- Holds the motor and shaft of a flooded underwater thruster in the middle of its nozzle.
- Datum: on the axis, z toward the nose.
- Nozzle: four recesses, 90° apart, 6.2 mm wide at z = 9.5, floors at a radius of 43.7 there; open toward the nose, with sides and floors that lean outward by 1° that way. Screws of 2.2 mm enter radially at z = 14.5.
- Stator: 10 mm bore, from z = −2 to 11; windings reach z = 13.5.
- Turning parts: hub 40 mm across, ending at z = 11; blades 76 mm across, ending at z = 7.2.
- Shaft: 5 mm, in two flanged bushes of 7 mm outside diameter, seated at z = −5 and 22.
- Nose cone: lands at z = 21 on two 7.2 mm bosses, with two 2.2 mm screws through them 13.3 mm from the axis; its rim stands at z = 22.15.
- Cable: 5.5 mm, leaving toward the nose.
- Loads: 51 N thrust, 0.6 N m torque. Salt water.
- 1,200 a year.

The two bushes must line up, or the shaft binds. The central tube is moulded with a 6 mm core and then bored to 7 mm right through in one pass, which makes both seats one hole.

Polycarbonate suits 1,200 a year and the knocks. The tube fits inside the stator, which stops on a shoulder at z = 11. A cup of 20 mm radius covers the windings and starts 1 mm from the turning parts.

Four streamlined arms, 3.6 mm thick, end in shoes that fill the nozzle's recesses with 0.1 mm play. Each takes 13 N of thrust over about 20 mm, which bends its root to roughly 8 MPa. The shoes have 1.8 mm pilot holes for the radial screws.

Arms and cup are widest at z = 17, where the mould parts, and are drafted both ways. A 6 mm hole between two arms lets the cable out.

The model, in CadQuery:

```python
"""Thruster base."""

import math
import cadquery as cq

CABLE_D = 5.5
CABLE_PLAY = 0.5
DRAFT = 1
SHOE_R = 43.6
SHOE_IN = 37.5
SHOE_W = 6
SHOE_LOW = 9.5
SHOE_HIGH = 19
ARM_SCREW_Z = 14.5
ARM_PILOT = 1.8
ARM_PILOT_DEPTH = 7
HUB_R, HUB_WALL, HUB_LOW, HUB_TOP, BASE_PARTING = 20, 2.4, 12, 22, 17
ARM_ROOT, ARM_TIP, ARM_T = (12.2, 21.6), (10.2, 18.6), 3.6
STATOR_BORE = 10
STATOR_TOP = 11
WINDING = 2.5
BEARING_TUBE_END = -5
BUSH_SEAT = 7
NOSE_SCREW_R = 13.3
NOSE_BOSS = 7.2
NOSE_PILOT = 1
CABLE_R = 11.5


def polar(radius, angle):
    return radius * math.cos(math.radians(angle)), radius * math.sin(math.radians(angle))


def lean(height, angle=DRAFT):
    return height * math.tan(math.radians(angle))


def arm_section(x, low, high):
    """A streamlined section across X, widest at the base's parting."""
    side, edge = ARM_T / 2, 0.5
    return (
        cq.Workplane("YZ", origin=(x, 0, 0))
        .moveTo(side, BASE_PARTING)
        .spline([(edge, high)], tangents=[(-0.06, 1), (-1, 0.8)], includeCurrent=True)
        .lineTo(0, high)
        .lineTo(-edge, high)
        .spline([(-side, BASE_PARTING)], tangents=[(-1, -0.8), (-0.06, -1)], includeCurrent=True)
        .spline([(-edge, low)], tangents=[(0.06, -1), (0.35, -1)], includeCurrent=True)
        .lineTo(0, low)
        .lineTo(edge, low)
        .spline([(side, BASE_PARTING)], tangents=[(0.35, 1), (0.06, 1)], includeCurrent=True)
        .close()
        .val()
    )


CORED = 6  # the bushes' seats are reamed in line from this
NOSE_SCREWS = [polar(NOSE_SCREW_R, a) for a in (135, 315)]


def base_moulding():
    """Arms along X and Y; the cable rises between two of them."""
    inner, web = HUB_R - HUB_WALL, HUB_TOP - HUB_WALL
    grow = 2 * lean(BASE_PARTING - SHOE_LOW)
    length, width = SHOE_R - SHOE_IN + grow, SHOE_W + grow
    shoe = cq.Workplane("XY", origin=((SHOE_R + SHOE_IN) / 2, 0, BASE_PARTING))
    arm = (
        cq.Workplane(obj=cq.Solid.makeLoft([arm_section(HUB_R - 1.5, *ARM_ROOT), arm_section(SHOE_IN + 1, *ARM_TIP)]))
        .union(shoe.rect(length, width).extrude(SHOE_HIGH - BASE_PARTING, taper=DRAFT))
        .union(shoe.rect(length, width).extrude(SHOE_LOW - BASE_PARTING, taper=DRAFT))
    )

    base = (
        cq.Workplane("XZ")
        .polyline([
            (CORED / 2, HUB_TOP), (HUB_R - 0.2, HUB_TOP), (HUB_R, BASE_PARTING), (HUB_R - 0.2, HUB_LOW),
            (inner, HUB_LOW), (inner - 0.2, web), (6.5, web), (6.3, STATOR_TOP), (STATOR_BORE / 2, STATOR_TOP),
            (STATOR_BORE / 2 - lean(STATOR_TOP - BEARING_TUBE_END, 0.55), BEARING_TUBE_END),
            (CORED / 2 + lean(HUB_TOP - BEARING_TUBE_END, 0.6), BEARING_TUBE_END),
        ])
        .close()
        .revolve(360, (0, 0, 0), (0, 1, 0))
        .edges(cq.selectors.BoxSelector((-HUB_R, -HUB_R, web - 0.1), (HUB_R, HUB_R, web + 0.1), boundingbox=True))
        .fillet(0.6)
    )
    for angle in (0, 90, 180, 270):
        base = base.union(arm.rotate((0, 0, 0), (0, 0, 1), angle))

    bosses = (
        cq.Workplane("XY", origin=(0, 0, web))
        .pushPoints(NOSE_SCREWS)
        .circle(2.6)
        .extrude(STATOR_TOP + WINDING + 0.5 - web, taper=DRAFT)
    )
    base = (
        base.union(bosses)
        .copyWorkplane(cq.Workplane("XY", origin=(0, 0, HUB_TOP)))
        .pushPoints(NOSE_SCREWS)
        .hole(NOSE_BOSS + 0.3, NOSE_PILOT)
        .pushPoints([polar(CABLE_R, 45)])
        .hole(CABLE_D + CABLE_PLAY)
    )
    for x, y in NOSE_SCREWS:
        pilot = cq.Solid.makeCone(
            ARM_PILOT / 2 + 0.05, ARM_PILOT / 2 - 0.05, HUB_TOP - HUB_LOW - 1, pnt=cq.Vector(x, y, HUB_LOW + 1)
        )
        base = base.cut(cq.Workplane(obj=pilot))
    return base


base = (
    base_moulding()
    .copyWorkplane(cq.Workplane("XY", origin=(0, 0, HUB_TOP)))
    .pushPoints([(0, 0)])
    .hole(BUSH_SEAT)
)
arm_pilot = (
    cq.Workplane("YZ", origin=(SHOE_R + 1, 0, ARM_SCREW_Z))
    .circle(ARM_PILOT / 2)
    .extrude(-(ARM_PILOT_DEPTH + 1))
)
for angle in (0, 90, 180, 270):
    base = base.cut(arm_pilot.rotate((0, 0, 0), (0, 0, 1), angle))

result = base
```
